A laboratory robot arm stands on a hollow column. This part closes the column's top and carries the arm's foot. Angles run anticlockwise from the middle of the column's cover strip, seen from above.

- Column: 172 mm outside, with four M8 threads on a 142 mm circle at 45°, 135°, 225° and 315°.
- Foot: a flat ring, 116 mm inside and 162 mm outside, that covers the column's screws. Four M8 bolts come down through it on a 148 mm circle at 23°, 113°, 203° and 293°.
- Two 6 mm dowels at 68° and 248° on a 140 mm circle place the foot, and stand 6 mm proud.
- Load: 277 N m of tilting at worst, and 30 kg.
- Indoors, wiped with disinfectant.
- 300 a year.

The plate joins two screw circles that nearly coincide, and the foot must sit flat over the column's screws. Those screws are therefore countersunk, with their heads 0.3 mm under the face. The 22° between the two patterns leaves about 14.5 mm of metal between a countersink and the next thread.

At worst one foot bolt takes 277 / 0.148 = 1.9 kN. A plate 12 mm thick gives M8 a thread 1.5 diameters long, which suits aluminium. The dowel holes are reamed right through, so a damaged pin can be driven out.

It is a round part, so it is turned from 6061-T6, then drilled, reamed and tapped in a jig that keeps both patterns in step. The outside matches the column's 172 mm. The top edge has a 4 mm radius, which still leaves a flat 164 mm across for the foot. The middle is bored to 70 mm. Anodising protects it from the cleaning.

The part in FreeCAD (millimetres):

```python
"""Top plate."""

import math
import FreeCAD as App
import Part
from FreeCAD import Vector

FOOT_TURN, COLUMN_TURN = 85, -73  # degrees that the foot and the column are turned in the room
LEAD_IN = 0.5
CLEARANCE = {3: 3.4, 4: 4.5, 5: 5.5, 6: 6.6, 8: 9}
SUNK_HEAD, SUNK_BELOW = 2.24, 0.3  # ISO 10642 head, in diameters; how far it lies under the top face
COLUMN_D = 172
PORT_CIRCLE = 142
TOP_T = 12
FOOT_CIRCLE = 148
FOOT_HOLE = 70
DOWEL_CIRCLE = 140
DOWEL = (6, 12)


def rim(shape, d, z):
    """The circular edges of diameter d at height z."""
    return [e for e in shape.Edges if isinstance(e.Curve, Part.Circle)
            and abs(e.Curve.Radius - d / 2) < 1e-6 and abs(e.Curve.Center.z - z) < 1e-6]


def polar(radius, angle, z=0):
    return Vector(radius * math.cos(math.radians(angle)), radius * math.sin(math.radians(angle)), z)


def circle_of(diameter, count, z, first=0):
    return [polar(diameter / 2, first + 360 * k / count, z) for k in range(count)]


DOWN = Vector(0, 0, -1)


def through(at, d, depth):
    return Part.makeCylinder(d / 2, depth + 0.8, at, DOWN)


def clear(at, thread, depth, sink):
    d = CLEARANCE[thread]
    sink_depth = (sink - d) / 2
    head = Part.makeCone(sink / 2, d / 2, sink_depth, at, DOWN)
    return head.fuse(through(at + DOWN * sink_depth, d, depth - sink_depth))


def top_plate_holes():
    turn = FOOT_TURN - COLUMN_TURN
    return ([clear(p, 8, TOP_T, SUNK_HEAD * 8 + 2 * SUNK_BELOW) for p in circle_of(PORT_CIRCLE, 4, TOP_T, 45)]
            + [through(p, 8, TOP_T) for p in circle_of(FOOT_CIRCLE, 4, TOP_T, turn + 45)]
            + [through(p, DOWEL[0], TOP_T) for p in circle_of(DOWEL_CIRCLE, 2, TOP_T, turn + 90)])


plate = Part.makeCylinder(COLUMN_D / 2, TOP_T)
plate = plate.cut(Part.makeCylinder(FOOT_HOLE / 2, TOP_T + 2, Vector(0, 0, -1)))
plate = plate.makeChamfer(LEAD_IN, rim(plate, FOOT_HOLE, 0) + rim(plate, FOOT_HOLE, TOP_T))
plate = plate.makeChamfer(1, rim(plate, COLUMN_D, 0))
plate = plate.makeFillet(4, rim(plate, COLUMN_D, TOP_T))
plate = plate.cut(top_plate_holes())

result = plate
Part.show(result)
```
